- Side wall of a pool robot's filter chamber, carrying its running gear; chlorinated water; 40,000 a year.
- Points are x/height in mm from mid-length and floor, mirrored in x; y is outward from the centreline.
- Roller arms: screws 94/38.6 and 114/38.6, seats y 192.8, 1.5 mm notches; inward push at y 196: 120 N, 420 N stalled.
- Guide wheels 59/103.2, y 171–192.3; retainer spigots 7 mm.
- Track y 172–192; the teeth of its floor run reach up to 13.2.
- Pulley hub 16 mm, y 158–168, and motor-box boss 28.5 mm ending at y 156.5: both 0/103.2.
- Box ears 64.5/66, y 151.
- Cross walls 3 mm, inner face x 117, above 68 leaning to 162.5/106; screws 121.2/19.5, 121.2/61.
- Shell screws 119/117, y 170; shell's skin 165/104, 105/138, 83/166; shell's feet and ribbed cover from 177 up.
- Side panel: 7 mm dowels 96/108; tabs 0/17, 108/17, y 192.
- Bottom lid's hem at 29; latch 0/15–18.
- Drain valves 30 mm, 71/44.5.
- Floats 28/156, 31/38, 31/54; notch plug 0/36.

So many seats on one wall call for a moulding, and ABS stands pool water. All points mirror in x, so one tool serves both sides.

The wall is a 3 mm plate at y 158. Posts 11 mm thick rise from it to y 192.8. They are hollow from inside, which keeps thick plastic out of them, and leave 14 mm for each screw, or 11.5 mm under the nests for the retainer's spigots.

The two posts of each roller arm stand in a box of thin walls with serrated edges. The lower wall runs on to the other box as a strut, 2 mm thick and 32 mm deep. The arms push 19 mm off its middle, which brings about 9 MPa at its outer edge. A stall brings 30 MPa and might buckle it, so that needs a test.

Inside, a ring 6 mm long centres the motor-box boss on the pulley's bearing, and shelves carry the ears. Sloped ribs lead the cross walls in.

Windows through the plate shape the snap hooks without slides; the middle one also takes the lid's latch. Only the upright holes for the shell's screws need slides.

CAD program (CadQuery, mm):

```python
"""Frame side, drawn in its own plane: x is the robot's, y is the height and z is the brief's y.

Names and notes keep the robot's axes, with y outward and z up.
"""

from math import atan2, cos, degrees, exp, hypot, log, pi, radians, sin, sqrt, tan
import cadquery as cq

WALL = 3.0
DRAFT = 1.0
RIB_DRAFT = 0.6
CORNER_R = 1.5
RIB_R = 0.8
SLIT = 0.3  # between the walls of the filter chamber, so that the pump draws through the bag
FAR = 300  # beyond the robot, for cutters
ST42 = dict(d=4.2, head=8.0, high=3.5, pilot=3.3, clear=4.6, boss=8.4)
DECK_CENTRE, DECK_R = (50, -28), 180  # the slope over each roller is an arc in x, z
DECK_CROWN = 3.5  # it falls by this much toward each side
LIP_X, LIP_Z, LIP_SLOPE, LIP_BOW = 181, 84, 2.0, 6  # lower edge of the raised lip, which bows in at the middle
EAR_Y, EAR_Z, EAR_TILT = 180, 94, 3  # the arch at each side; its axis rises outward
EAR_R = 115.5
EAR_FLARE = 218
EAR_SHOULDER = 22
EAR_FACE = 214
SHELL_SCREW = (119, 170)
SHELL_SEAT = 120
COVER_SEAT = 180
SNAP_X = 108
SNAP_SILL = 16.7
SNAP_LEDGE = 192.5
SIDE_DOWEL, DOWEL_D, SIDE_SEAT, SIDE_NEST = (96, 108), 7, 194, 6  # its dowels nest in the frame's posts
ROLLER_X, ROLLER_Z = 170, 38.6
TOOTH = 2 * ROLLER_X / 32  # pitch of the track's inner teeth; a lug stands on every second one
WHEEL_TEETH = 18
WHEEL_R = WHEEL_TEETH * TOOTH / (2 * pi)
TRACK_Y = 172
TRACK_W = 20
LUG_REACH = ROLLER_Z - WHEEL_R  # from the pitch line
GUIDE_X, GUIDE_R = 59, 26  # they wrap the track round six of the pulley's teeth
GUIDE_BEND = GUIDE_R + LUG_REACH  # the track's lugs run on the guide wheels
DRIVE_Z = ROLLER_Z + WHEEL_R + GUIDE_BEND
WHEEL_IN, WHEEL_OUT = TRACK_Y - 1, TRACK_Y + TRACK_W + 0.3  # the faces of all wheels
PLAY = 0.3
PLATE_Y = WHEEL_OUT + 0.5
SUPPORT_POSTS = (94, 114)
SUPPORT_W, SADDLE, SADDLE_T = 30, (88, 119.5, 12.5), 2  # the box that the support's arm straddles: x, x, half height
SERRATION = 1.5
RETAINER_SPIGOT = (7, 2.3)
RETAINER_NEST = 1.5
PULLEY_HUB = 16
FRAME_IN, FRAME_T, FRAME_LOW = 158, 3, 12
FRAME_OUT = FRAME_IN + FRAME_T
FRAME_EDGE = [(132, FRAME_LOW, 3), (132, 66, 8), (165, 97, 3), (165, 102)]
FRAME_TOP, FRAME_RIBS = COVER_SEAT - WALL - SLIT, [(128, 71), (100, 133)]  # ribs: reach, z
POST_D, POST_GRIP = 11, 14
RAIL_X, RAIL_Y = (13, 95), 187
HOOK_W, HOOK_Z, HOOK_TAPER = 16, 19.5, 3  # at its root; the mould's halves shut on that taper
WALL_X, WALL_KNEE, WALL_TOP = 117, 68, (162.5, 106)  # cross wall, which leans out over the brush
WALL_SCREWS = [(WALL_X + ST42["boss"] / 2, z) for z in (19.5, 61)]
WALL_GROOVE, GROOVE_PLAY = 2.5, 0.1  # the walls' ends stand between ribs of the frame sides
VALVE_AT, VALVE_D, VALVE_STEM = (71, 44.5), 30, 4
BLOCK_AT = (31, 40)
BLOCK_PEGS = (-2, 14)
CROWN_PEGS = (28, 156)
FOAM_PEG, PLUG_Z, PLUG_FLOOR = 6, 36, 206
LID_TOP = 28
CLOTH = 1.0
LEDGE, LEDGE_Z = 3, LID_TOP + 0.7 * CLOTH  # pinches the bag's hem on the lid's rim, all round
LATCH_Z = 15.1
BOX_LOW = 66
BOX_EAR = (64.5, 151)
DRIVE_BOSS = 28.5
BOSS_RING = 6


def lean(height, angle=DRAFT):
    """How far a drafted wall leans over that height."""
    return abs(height) * tan(radians(angle))


def mirrored(half):
    """The corners of an outline that is symmetric about x = 0, from those of its right half."""
    return [*half, *((-x, y) for x, y in reversed(half))]


def slab(x0, x1, y0, y1, root, tip, draft=DRAFT, inset=0.0):
    """A block that has its size at the tip, less the inset, and grows by the draft toward the root."""
    grown = 2 * (lean(tip - root, draft) - inset)
    base = cq.Plane(((x0 + x1) / 2, (y0 + y1) / 2, root), (1, 0, 0), (0, 0, 1 if tip > root else -1))
    return cq.Workplane(base).rect(abs(x1 - x0) + grown, abs(y1 - y0) + grown).extrude(abs(tip - root), taper=draft)


def pegs(d, root, tip, places, draft=RIB_DRAFT):
    """Round bosses, or the core pins of holes: d across at the tip, wider toward the root."""
    way = cq.Vector(0, 0, 1 if tip > root else -1)
    cone = cq.Solid.makeCone(d / 2 + lean(tip - root, draft), d / 2, abs(tip - root), cq.Vector(0, 0, 0), way)
    return cq.Workplane("XY", origin=(0, 0, root)).pushPoints(places).eachpoint(lambda loc: cone.moved(loc), True)


def lead_ins(d, face, way, places, size=0.5):
    """The chamfers at the mouths of bores that run from that face up (1) or down (-1)."""
    return pegs(d - 2 * size, face, face + way * 2 * size, places, 45)


def deck_height(x, y, depth=0.0):
    """The slope over the roller, which turns down into the lip."""

    def surface(x):
        arc = DECK_CENTRE[1] + sqrt(DECK_R**2 - (x - DECK_CENTRE[0]) ** 2) - DECK_CROWN * (y / 180) ** 6
        front = LIP_Z - LIP_SLOPE * (x - LIP_X - LIP_BOW * (y / 185) ** 2)
        return min(arc, front) - 2 * log(1 + exp(-abs(arc - front) / 2))

    foot = x
    for _ in range(6):  # the point of the surface that lies square above this one
        slope = surface(foot - 0.5) - surface(foot + 0.5)
        foot = x + depth * slope / hypot(1, slope)
    return surface(foot) - depth / hypot(1, slope)


def ear_width(y, z, depth):
    """Half the arch's width at that place."""
    tilt = radians(EAR_TILT)
    along, up = (y - EAR_Y) * cos(tilt) + (z - EAR_Z) * sin(tilt), (z - EAR_Z) * cos(tilt) - (y - EAR_Y) * sin(tilt)
    radius = EAR_R - EAR_FLARE + sqrt((EAR_FLARE - depth) ** 2 - (EAR_FACE - EAR_SHOULDER - EAR_Y - along) ** 2)
    return sqrt(radius**2 - up**2)


def serration(first, count, z0, z1):
    """A row of teeth that hang under the supports' plane, from x = first on."""
    teeth = [(first + k * SERRATION / 2, PLATE_Y - k % 2 * SERRATION / 2) for k in range(2 * count + 1)]
    corners = [*teeth, (teeth[-1][0], PLATE_Y + 1), (first, PLATE_Y + 1)]
    return cq.Workplane("XZ", origin=(0, z1, 0)).polyline(corners).close().extrude(z1 - z0)


def left_and_right(*places):
    return [(side * x, *rest) for x, *rest in places for side in (1, -1)]


FRAME_POSTS = left_and_right((GUIDE_X, DRIVE_Z), *((x, ROLLER_Z) for x in SUPPORT_POSTS))
FOAM_PEGS = left_and_right(CROWN_PEGS, *((BLOCK_AT[0], BLOCK_AT[1] + z) for z in BLOCK_PEGS))
DOWELS = left_and_right(SIDE_DOWEL)
DRIVE = [(0, DRIVE_Z)]
SHELL_BOSS_TOP = SHELL_SEAT - WALL
SHELL_BOSS_LOW = SHELL_BOSS_TOP - 17


def shell_bosses(d):
    """The upright bosses for the shell's screws, or their holes."""
    top = cq.Workplane("XZ", origin=(0, SHELL_BOSS_TOP, 0))
    return top.pushPoints(left_and_right(SHELL_SCREW)).circle(d / 2).extrude(SHELL_BOSS_TOP - SHELL_BOSS_LOW)


def shell_pedestal(x, depth, root):
    return slab(x - 9.5, x + 9.5, SHELL_BOSS_LOW + 0.2, SHELL_BOSS_TOP - 0.2, root, SHELL_SCREW[1] + WALL / 2 - depth, inset=depth)


def saddles():
    """Walls that join the two posts of each roller support into a box; the long ones are serrated, and the lower runs on to the other box as a strut against the track's pull."""
    x0, x1, half = SADDLE
    teeth = serration(x0 - SERRATION, round((x1 - x0) / SERRATION) + 2, ROLLER_Z - SUPPORT_W, ROLLER_Z + SUPPORT_W)
    walls = slab(-x1, x1, ROLLER_Z - half, ROLLER_Z - half + SADDLE_T, FRAME_OUT, PLATE_Y, draft=RIB_DRAFT)
    for way in (1, -1):
        walls = walls.union(slab(way * x0, way * x1, ROLLER_Z + half - SADDLE_T, ROLLER_Z + half, FRAME_OUT, PLATE_Y, draft=RIB_DRAFT))
    walls = walls.cut(teeth).cut(teeth.mirror("YZ"))
    for x in SUPPORT_POSTS:
        for post in (x, -x):
            walls = walls.union(slab(post - 0.8, post + 0.8, ROLLER_Z - half + 1, ROLLER_Z + half - 1, FRAME_OUT, PLATE_Y - 1.5, draft=RIB_DRAFT))
    return walls


HOOK_BACK, HOOK_BARB = SNAP_LEDGE + 0.2, SNAP_SILL + 0.1


def hook_profile(corners):
    """A hook or window before its flanks are cut, wider than it will be."""
    return cq.Workplane("YZ", origin=(-HOOK_W, 0, 0)).polyline(corners).close().extrude(2 * HOOK_W)


def hook_flanks():
    """As wide as a hook in its wall, and narrowing from there to its tip."""
    tip = HOOK_BACK + 3.5
    half = [(HOOK_W / 2, FRAME_OUT - 20), (HOOK_W / 2, FRAME_OUT), (HOOK_W / 2 - lean(tip - FRAME_OUT, HOOK_TAPER), tip)]
    return cq.Workplane("XZ").polyline(mirrored(half)).close().extrude(-FAR)


def hook_window():
    """The window that forms a hook's barb; the middle one takes the lid's latch."""
    corners = [(LATCH_Z, FRAME_IN), (HOOK_Z + 0.4, FRAME_IN), (HOOK_Z, HOOK_BACK), (HOOK_BARB, HOOK_BACK), (LATCH_Z, FRAME_OUT)]
    return hook_profile(corners).intersect(hook_flanks())


def frame_hook():
    root = [(HOOK_Z + 0.4, FRAME_IN), (HOOK_Z + 5, FRAME_IN), (HOOK_Z + 5, FRAME_OUT), (HOOK_Z + 2.8, FRAME_OUT)]
    tip = [(HOOK_Z + 1.9, HOOK_BACK + 3.5), (HOOK_BARB + 2.5, HOOK_BACK + 3.5), (HOOK_BARB, HOOK_BACK + 0.8), (HOOK_BARB, HOOK_BACK), (HOOK_Z, HOOK_BACK)]
    hook = hook_profile([*root, *tip])
    hook = hook.edges(cq.selectors.NearestToPointSelector((0, HOOK_Z + 2.8, FRAME_OUT))).fillet(CORNER_R)
    return hook.intersect(hook_flanks())


def wall_ribs():
    """The ribs that the end of a cross wall stands between; their slope leads it in."""
    gap, ribs = GROOVE_PLAY + lean(WALL_GROOVE, 10), []
    slope = degrees(atan2(WALL_TOP[1] - WALL_KNEE, WALL_TOP[0] - WALL_X))
    for angle, start, end in ((90, -24.5, -13), (slope, 14, 44)):
        for y in (gap, -WALL - gap - 1.4):
            rib = slab(start, end, y, y + 1.4, FRAME_IN, FRAME_IN - WALL_GROOVE, draft=10)
            ribs.append(rib.rotate((0, 0, 0), (0, 0, 1), angle).translate((WALL_X, WALL_KNEE, 0)))
    return ribs


# The plate
inner_face = cq.Workplane("XY", origin=(0, 0, FRAME_IN))
side = inner_face.polyline(mirrored([corner[:2] for corner in FRAME_EDGE])).close().extrude(FRAME_T)
for x, y, r in FRAME_EDGE[:-1]:
    side = side.edges("|Z").filter(lambda e: abs(abs(e.Center().x) - x) < 0.01 and abs(e.Center().y - y) < 0.01).fillet(r)

under_deck = [(x, deck_height(x, FRAME_OUT, WALL + SLIT)) for x in range(FRAME_EDGE[-1][0], 89, -15)]
deck = (
    cq.Workplane("XY", origin=(0, 0, FRAME_IN))
    .moveTo(*under_deck[0])
    .spline(under_deck[1:], includeCurrent=True)
    .lineTo(0, under_deck[-1][1])
    .lineTo(0, FRAME_EDGE[-1][1])
    .lineTo(*FRAME_EDGE[-1])
    .close()
    .extrude(FRAME_T)
)
under_arch = [(ear_width(FRAME_IN, z, WALL + SLIT), z) for z in (130, 155, FRAME_TOP)]
arch = (
    cq.Workplane("XY", origin=(0, 0, FRAME_IN))
    .moveTo(*under_arch[0])
    .threePointArc(under_arch[1], under_arch[2])
    .lineTo(0, FRAME_TOP)
    .lineTo(0, 120)
    .lineTo(under_arch[0][0], 120)
    .close()
    .extrude(FRAME_T)
)
side = side.union(deck).union(deck.mirror("YZ")).union(arch).union(arch.mirror("YZ"))

# Outside: posts, the pulley's bearing, the rail that the track slides under, hooks, pegs and ribs
side = side.union(pegs(POST_D, FRAME_OUT, PLATE_Y, FRAME_POSTS))
side = side.union(pegs(DOWEL_D + 5, FRAME_OUT, SIDE_SEAT + SIDE_NEST, DOWELS))
side = side.cut(pegs(DOWEL_D + 0.15, SIDE_SEAT + SIDE_NEST, SIDE_SEAT, DOWELS))
side = side.cut(lead_ins(DOWEL_D + 0.15, SIDE_SEAT + SIDE_NEST, -1, DOWELS, 0.7))
for wider, deep, taper in ((0.15, RETAINER_SPIGOT[1] + 0.2, RIB_DRAFT), (1.3, 0.7, 45)):  # the retainer's nests, and their lead-ins
    d = RETAINER_SPIGOT[0] + wider
    nests = (
        cq.Workplane(cq.Plane((0, DRIVE_Z, PLATE_Y), (1, 0, 0), (0, 0, -1)))
        .pushPoints([(GUIDE_X, 0)])
        .circle(d / 2)
        .pushPoints([(-GUIDE_X, 0)])
        .slot2D(RETAINER_NEST + d, d)
        .extrude(deep, taper=taper)
    )
    side = side.cut(nests)
for x in (GUIDE_X, -GUIDE_X):
    for long, high in ((9.5, 0.7), (0.7, 9.5)):
        side = side.union(slab(x - long, x + long, DRIVE_Z - high, DRIVE_Z + high, FRAME_OUT, WHEEL_IN - PLAY, draft=RIB_DRAFT))
side = side.union(pegs(PULLEY_HUB + 6, FRAME_OUT, WHEEL_IN - WALL - PLAY, DRIVE))
for way in (1, -1):
    side = side.union(slab(way * RAIL_X[0], way * RAIL_X[1], FRAME_LOW + 1.4, FRAME_LOW + 3.4, FRAME_OUT, RAIL_Y, draft=RIB_DRAFT))
side = side.union(saddles())
side = side.union(pegs(FOAM_PEG - 1.8, FRAME_OUT, FRAME_OUT + 20, FOAM_PEGS))
side = side.union(pegs(FOAM_PEG, FRAME_OUT, PLUG_FLOOR, [(0, PLUG_Z)]))
for reach, z in FRAME_RIBS:
    side = side.union(slab(-reach, reach, z - 0.8, z + 0.8, FRAME_OUT, FRAME_OUT + 6))
for x in (SHELL_SCREW[0], -SHELL_SCREW[0]):
    side = side.union(shell_pedestal(x, 0, FRAME_OUT))

# Fillets round all that stands on the outer face
outer_faces = side.faces("|Z").filter(lambda f: abs(f.Center().z - FRAME_OUT) < 0.01).vals()
outer_face = max(outer_faces, key=lambda f: f.Area())
roots = [edge for wire in outer_face.innerWires() for edge in wire.Edges()]
side = side.newObject(roots).fillet(RIB_R)

hook, window = frame_hook(), hook_window()
for x in (-SNAP_X, 0, SNAP_X):
    side = side.union(hook.translate((x, 0, 0)))

# The hollows of the posts and pedestals, which open inward, and the hooks' windows
side = side.cut(pegs(POST_D - 5, FRAME_IN, PLATE_Y - POST_GRIP, FRAME_POSTS))
side = side.cut(pegs(FOAM_PEG - 3, FRAME_IN, FRAME_OUT + 20, [(0, PLUG_Z)]))
side = side.cut(pegs(DOWEL_D, FRAME_IN, SIDE_SEAT - WALL, DOWELS))
for x in (SHELL_SCREW[0], -SHELL_SCREW[0]):
    side = side.cut(shell_pedestal(x, WALL, FRAME_IN))
for x in (-SNAP_X, 0, SNAP_X):
    side = side.cut(window.translate((x, 0, 0)))
side = side.union(shell_bosses(ST42["boss"]))

# Inside: shelves and a centring ring for the motor box, a ledge for the lid, ribs for the cross walls
ear_x, ear_y = BOX_EAR
for way in (1, -1):
    side = side.union(slab(way * (ear_x - 5.5), way * (ear_x + 7.5), BOX_LOW - 3, BOX_LOW, FRAME_IN, ear_y - 5, draft=0))
    gusset = (
        cq.Workplane("YZ", origin=(way * (ear_x + 6.5) - 1, 0, 0))
        .polyline([(BOX_LOW - 14, FRAME_IN), (BOX_LOW - 1, FRAME_IN), (BOX_LOW - 1, ear_y - 4)])
        .close()
        .extrude(2)
    )
    side = side.union(gusset)
    side = side.cut(slab(way * ear_x - ST42["clear"] / 2, way * ear_x + ST42["clear"] / 2, BOX_LOW - 4, BOX_LOW + 1, ear_y - 6, ear_y + ST42["clear"] / 2, draft=0))
for rib in wall_ribs():
    side = side.union(rib).union(rib.mirror("YZ"))
ring = (
    pegs(DRIVE_BOSS + 5, FRAME_IN, FRAME_IN - BOSS_RING, DRIVE)
    .cut(pegs(DRIVE_BOSS + 0.1, FRAME_IN - BOSS_RING, FRAME_IN, DRIVE))
    .cut(lead_ins(DRIVE_BOSS + 0.2, FRAME_IN - BOSS_RING, 1, DRIVE, 0.8))
)
side = side.union(ring)
side = side.union(slab(SLIT - WALL_X, WALL_X - SLIT, LEDGE_Z, LEDGE_Z + LEDGE, FRAME_IN, FRAME_IN - LEDGE, draft=0))

# Holes
side = side.cut(shell_bosses(ST42["pilot"]))
side = side.cut(pegs(ST42["pilot"], PLATE_Y, PLATE_Y - POST_GRIP, FRAME_POSTS))
side = side.cut(pegs(PULLEY_HUB + PLAY + 0.1, WHEEL_IN, FRAME_IN, DRIVE))
side = side.cut(lead_ins(PULLEY_HUB + PLAY, WHEEL_IN - WALL - PLAY, -1, DRIVE, 0.8))

below = FRAME_IN - LEDGE - 1
through = FRAME_OUT - below
valve = cq.Workplane("XY", origin=(0, 0, below)).circle(VALVE_D / 2 - 2.5).circle(VALVE_STEM / 2 + 2.5).extrude(through)
arm = slab(0, VALVE_D, -1.5, 1.5, below, FRAME_OUT, draft=0)
for angle in (90, 210, 330):
    valve = valve.cut(arm.rotate((0, 0, 0), (0, 0, 1), angle))
for x, z in left_and_right(VALVE_AT):
    side = side.cut(valve.translate((x, z, 0)))
stems = cq.Workplane("XY", origin=(0, 0, below)).pushPoints(left_and_right(VALVE_AT)).circle(VALVE_STEM / 2).extrude(through)
screws = cq.Workplane("XY", origin=(0, 0, below)).pushPoints(left_and_right(*WALL_SCREWS)).circle(ST42["clear"] / 2).extrude(through)
side = side.cut(stems).cut(screws)

result = side
```
